The top of a heavy transfer cart is a welded grid of ribs covered by plates. You are designing the plate for one corner; there are four corners to a cart, so 120 a year.

Measure from the deck's middle, x across and y along. Neighbouring plates end at x = 328 and y = 328, over ribs 12 mm wide centred on 330. Further ribs run lengthwise at x = 650 and 790 and crosswise at y = 540, 700, 1,050 and 1,515, with an edge frame out to x = 917 and y = 1,642. The frame's corner is cut at 45 degrees, 75 mm along each side. The deck may reach x = 940 and y = 1,680.

Loads arrive on cross-beams 200 mm wide near y = 1,000, each with 100 kN over the 1,850 mm width. The top must be flat, with nothing standing up.

The plate must cover its corner and carry a beam between ribs. It runs from 332 to 925 mm across and from 332 to 1,650 mm along, so it overhangs the edge frame by 8 mm. The 4 mm gap to its neighbours lies over a rib, which supports both edges.

The widest clear span lengthwise ribs leave is 308 mm. If the cross-beam is limp and presses evenly, it puts 54 N/mm on a strip 200 mm wide. Simply supported, that strip bends at 0.64 kN m, and at 12 mm thick it sees 133 MPa. S355 leaves a good margin for uneven beams.

The outer corner is clipped by 80 mm to follow the frame. There are no holes, because the plate is welded from below.

It is laser cut. Turned over, the same blank fits the opposite hand, so one drawing serves all four corners.

The model, in CadQuery:

```python
"""Deck corner panel."""

import cadquery as cq

LENGTH = 3300
WIDTH = 1850
DECK_T, DECK_CLIP, DECK_SEAM_AT, DECK_SEAM = 12, 80, 330, 4

SEAM_OUT = DECK_SEAM_AT + DECK_SEAM / 2


def make_deck_corner_panel():
    return (
        cq.Workplane("XY")
        .moveTo(SEAM_OUT, SEAM_OUT)
        .lineTo(WIDTH / 2, SEAM_OUT)
        .lineTo(WIDTH / 2, LENGTH / 2 - DECK_CLIP)
        .lineTo(WIDTH / 2 - DECK_CLIP, LENGTH / 2)
        .lineTo(SEAM_OUT, LENGTH / 2)
        .close()
        .extrude(DECK_T)
    )


result = make_deck_corner_panel()
```
